Between two springs and a soft cushion, a valve needs a stiff plate that spreads 180 N evenly over the seal below. Heights are from the cushion's top. The plate moves in a round-ended pocket, 22.6 x 13.6 mm, with its roof at 6 mm. The springs are 7 mm across and stand 6.8 mm to either side of the centre. Their upper ends sit at 12.5 mm, and they must be 10.9 mm long at rest.

For service, a central bar lifts the plate 0.9 mm against 255 N. The bar has a 4.2 mm head, whose upper side sits at 2.8 mm, and above it a 3.23 mm seat that is to be pressed in. From below, the seal's 4 mm spud comes up to 1.7 mm, and a 4 x 1 O-ring in the plate has to grip it. The oven is at 80 °C; 1,000 plates are needed each year.

The springs' rest length puts their lower ends 1.6 mm above the cushion. A plain plate that thin would have no depth for the bar's press fit, so I make it 4.8 mm thick and sink the springs into seats 7.2 mm across and 3.2 mm deep. Lifted 0.9 mm, its top is still 0.3 mm under the roof.

It is milled from 316 flat bar, and the underside is ground flat because it presses the seal. The outline, 22.3 x 13.3 mm, leaves 0.3 mm of play, so the plate can rise freely.

One stepped hole in the middle does the rest. At the bottom, a gland 5.6 mm across and 1.2 mm deep squeezes the 1 mm O-ring to 0.8 mm on the spud. Then 4.4 mm clears the bar's head, and the last 2 mm are 3.2 mm across, 0.03 mm under the bar's seat. The head pulls on that shoulder, so the lift doesn't rely on the press fit.

The part in OpenSCAD (millimetres):

```openscad
// Backing plate.

$fn = 96;

edge = 0.3;  // edge break
drill_point = 118;
spring_x = 6.8;
pocket_l = 22.6;
pocket_w = 13.6;
pad_gland_d = 5.6;
pad_gland_l = 1.2;
plate_t = 4.8;
plate_play = 0.3;
spring_seat_d = 7.2;
spring_seat_depth = 3.2;
bar_seat_d = 3.2;
head_hole_d = 4.4;
head_hole_l = 2.8;
eps = 0.01;

// Length of a drill's point.
function point_l(d) = d / 2 / tan(drill_point / 2);

// A slot-shaped plate with its lower edge chamfered.
module slot_plate(l, w, t) {
    hull()
        for (x = [-1, 1] * (l - w) / 2)
            translate([x, 0, 0]) {
                cylinder(h = edge, r1 = w / 2 - edge, r2 = w / 2);
                translate([0, 0, edge])
                    cylinder(h = t - edge, d = w);
            }
}

// The stepped hole through the middle, with the lead-in that a spot drill leaves.
module stepped_hole() {
    rotate_extrude()
        polygon([
            [0, -eps],
            [pad_gland_d / 2 + edge, -eps],
            [pad_gland_d / 2 + edge, 0],
            [pad_gland_d / 2, point_l(2 * edge)],
            [pad_gland_d / 2, pad_gland_l],
            [head_hole_d / 2, pad_gland_l],
            [head_hole_d / 2, head_hole_l],
            [bar_seat_d / 2, head_hole_l],
            [bar_seat_d / 2, plate_t + eps],
            [0, plate_t + eps]
        ]);
}

difference() {
    slot_plate(pocket_l - plate_play, pocket_w - plate_play, plate_t);
    for (x = [-spring_x, spring_x])
        translate([x, 0, plate_t - spring_seat_depth])
            cylinder(h = spring_seat_depth + eps, d = spring_seat_d);
    stepped_hole();
}
```
